In a small holding brake, three posts keep the fixed counter plate at its distance from the magnet, and so set the air gap.

- Between magnet and counter plate lie an armature 3.8 thick and a friction disc 5.2 thick. The gap must be 0.2, even all round.
- The posts stand on a 60 circle, and an M3 screw passes through each.
- The friction disc is 53 across and turns between them. The magnet is 68 across.
- The armature slides 0.2 along the posts and rests against them with 2.0 N m. Its slots will be cut to suit.
- Springs push the counter plate away from the magnet with 246 N.
- 30,000 a year.

The length follows from what lies between the plates: 0.2 + 3.8 + 5.2 = 9.2 mm. An error of a few hundredths would be a large share of the gap, so the posts are ground to length in sets of three, which also keeps the plate parallel.

A plain sleeve does the job. It is drilled and parted off free-cutting bright bar, 11SMnPb30, then ground and zinc-plated. At 6 mm across, its inner side lies 27 from the axis, 0.5 clear of the disc, and its outer side stays 1 mm inside the magnet's edge. The 3.2 bore passes the M3 screw and leaves a wall of 1.4.

The armature pushes with 2000 / 30 = 67 N in all. Even if one post takes it alone, that is a small load on a clamped sleeve.

CAD program (FreeCAD, mm):

```python
"""Spacer."""

import FreeCAD as App
import Part
from FreeCAD import Vector

AIR_GAP = 0.2
ARMATURE_T = 3.8
DISC_T = 5.2
SPACER_D = 6
SPACER_BORE = 3.2
SPACER_L = AIR_GAP + ARMATURE_T + DISC_T  # ground in sets of three, to give the gap within 0.02

bore = SPACER_BORE
outside = SPACER_D
length = SPACER_L

piece = Part.makeCylinder(outside / 2, length).cut(Part.makeCylinder(bore / 2, length))

result = piece
Part.show(result)
```
